Where a guitar's back meets its sides, the cut edge of the laminate shows and lets in moisture and knocks. An edging must cover it all round, flush with both faces. The side and the back are each 2.5 mm thick, and a ledge will be cut to suit the edging; at least 0.8 mm of side must remain behind it. From the centre line and the body's front, the outline's corners (x, y, radius) are (61, 0, 325), (154, 16, 65), (136, 185, 105), (197, 312, 155), (199, 444, 118) and (61, 480, 217) mm. The back's outer face lies 100 mm below the top at the front and 125 at the tail, arched across to 4,600 mm radius. The neck's heel comes down to 94 mm on the centre line at the front. We build 3,000 bodies a year.

ABS suits the edge: it takes knocks, keeps out moisture and can be bent warm and cemented. One strip goes round the whole body, so there is a single joint. I put it at the front on the centre line, just below the heel, with a 0.1 mm gap.

The strip is 1.5 mm thick. That leaves 1 mm of side behind the ledge, and at the tightest corner, 65 mm radius, the plastic stretches only 0.75 / 64, or 1.2 %. At 6 mm tall it covers the back's 2.5 mm edge and the glue line, with 3.5 mm over the side, and its upper edge meets the heel.

One thickness all round means plain strip stock. The outer corner is scraped to 0.6 mm radius after cementing, so it is kind to the player's leg.

The model, in FreeCAD:

```python
"""Back binding."""

import FreeCAD as App
import Part
from FreeCAD import Vector
from math import atan, degrees, sin, sqrt, tan

CORNERS = [(61, 0, 325), (154, 16, 65), (136, 185, 105), (197, 312, 155), (199, 444, 118), (61, 480, 217)]  # half the plan: x, y, radius
BODY_L = CORNERS[-1][1]
NECK_DEPTH, TAIL_DEPTH = 100, 125
BACK_R = 4600  # arch across the back
BIND_T, BIND_H, BIND_R = 1.5, 6, 0.6
TAPER = degrees(atan((TAIL_DEPTH - NECK_DEPTH) / BODY_L))


def plan():
    corners = CORNERS + [(-x, y, radius) for x, y, radius in CORNERS[::-1]]
    points = [Vector(x, y, 0) for x, y, _ in corners]
    arcs = []
    for i, (_, _, radius) in enumerate(corners):
        corner = points[i]
        back = (points[i - 1] - corner).normalize()
        ahead = (points[(i + 1) % len(points)] - corner).normalize()
        half = back.getAngle(ahead) / 2
        length = radius / tan(half)
        middle = (back + ahead).normalize() * (radius / sin(half) - radius)
        arcs.append((corner + back * length, corner + middle, corner + ahead * length))
    edges = []
    for arc, following in zip(arcs, arcs[1:] + arcs[:1]):
        edges.append(Part.Arc(*arc).toShape())
        edges.append(Part.LineSegment(arc[2], following[0]).toShape())
    return Part.Face(Part.Wire(edges))


def below_back(rise):
    """All that lies under the back's arch, raised by rise."""
    sag = BACK_R - sqrt((BACK_R - rise) ** 2 - 220 ** 2)
    left, right = Vector(-220, -30, sag), Vector(220, -30, sag)
    arch = Part.Arc(left, Vector(0, -30, rise), right).toShape()
    sides = Part.makePolygon([right, Vector(220, -30, -60), Vector(-220, -30, -60), left])
    solid = Part.Face(Part.Wire([arch] + sides.Edges)).extrude(Vector(0, BODY_L + 60, 0))
    return solid.rotated(Vector(0, 0, 0), Vector(1, 0, 0), -TAPER).translated(Vector(0, 0, -NECK_DEPTH))


def band(thick, height):
    """A hoop that follows the plan."""
    outline = plan()
    hoop = outline.cut(outline.makeOffset2D(-thick))
    return hoop.Faces[0].extrude(Vector(0, 0, -height))


binding = band(BIND_T, TAIL_DEPTH + 10).common(below_back(BIND_H)).cut(below_back(0)).Solids[0]

back_face = min((f for f in binding.Faces if len(f.Wires) == 2), key=lambda f: f.CenterOfMass.z)
binding = binding.makeFillet(BIND_R, back_face.OuterWire.Edges)

binding = binding.cut(Part.makeBox(0.1, 20, 3 * TAIL_DEPTH, Vector(-0.05, -10, -1.5 * TAIL_DEPTH)))  # its ends meet under the heel

result = binding
Part.show(result)
```
